Removable lids on a glass lifting robot need something to screw down to. Design one small bracket that serves all five places: four on the inside of an 8 mm steel deck skirt and one on the inside of a 2 mm steel battery box wall. In each place the lid lies flat across the wall's top edge and is held by an M6 screw or knob, whose axis stands 13 mm in from the wall's inner face. The longest of these reaches 10 mm below the lid. The load is only the screw's pull and the weight of a thin lid, but the machine shakes on rough ground and works in rain. We need 750 a year.

The bracket has to put an M6 thread 13 mm from a wall, level with the wall's top. A flat piece of 6 mm S355 does that with one weld along its straight edge. The thickness gives six turns of M6 thread directly in the plate, so no loose nut has to be held under a closed lid.

The plate is 26 x 30 mm with the hole 13 mm from the welded edge, which puts it in the middle with 10 mm of metal on either side. The 30 mm edge gives the weld some length on the thin box wall. The two free corners are rounded to 6 mm, since hands reach past them when the lid is off. The outline is laser cut, and the hole is then drilled and tapped through, so the longer screw can pass out below.

The part in build123d (millimetres):

```python
"""Tab."""

import math
from build123d import *

WEB = 6
TAB, TAB_HOLE = (26, 30), 13


def polar(radius, angle, centre=(0, 0)):
    return centre[0] + radius * math.cos(math.radians(angle)), centre[1] + radius * math.sin(math.radians(angle))


def heading(start, end):
    return math.degrees(math.atan2(end[1] - start[1], end[0] - start[0]))


def both_sides(half, axis=0):
    """A half outline, followed by its mirror image."""
    return half + [tuple(-v if k == axis else v for k, v in enumerate(p)) for p in reversed(half)]


def closed(corners, plane):
    """A face from corners that are single points or three-point arcs."""
    with BuildSketch(plane) as sketch:
        with BuildLine():
            for corner, following in zip(corners, corners[1:] + corners[:1]):
                if len(corner) == 3:
                    ThreePointArc(*corner)
                if math.dist(corner[-1], following[0]) > 1e-6:
                    Line(corner[-1], following[0])
        make_face()
    return sketch.sketch


def outline(points, plane=Plane.XY):
    """A polygon; a third number rounds that corner."""
    corners = []
    for before, point, after in zip(points[-1:] + points[:-1], points, points[1:] + points[:1]):
        radius, way = point[2] if len(point) > 2 else 0, heading(before, point)
        turn = (heading(point, after) - way + 180) % 360 - 180
        hand = math.copysign(90, turn)
        centre = polar(radius, way + hand, polar(-radius * math.tan(math.radians(abs(turn) / 2)), way, point))
        corners.append([polar(radius, way - hand + turn * k / 2, centre) for k in range(3)] if radius else [point[:2]])
    return closed(corners, plane)


def holes(diameter, *spots):
    with Locations(*spots):
        Hole(diameter / 2)


with BuildPart() as part:
    extrude(outline(both_sides([(-TAB_HOLE, -TAB[1] / 2), (TAB[0] - TAB_HOLE, -TAB[1] / 2, 6)], axis=1)), WEB)
    holes(6, (0, 0))

result = part.part
```
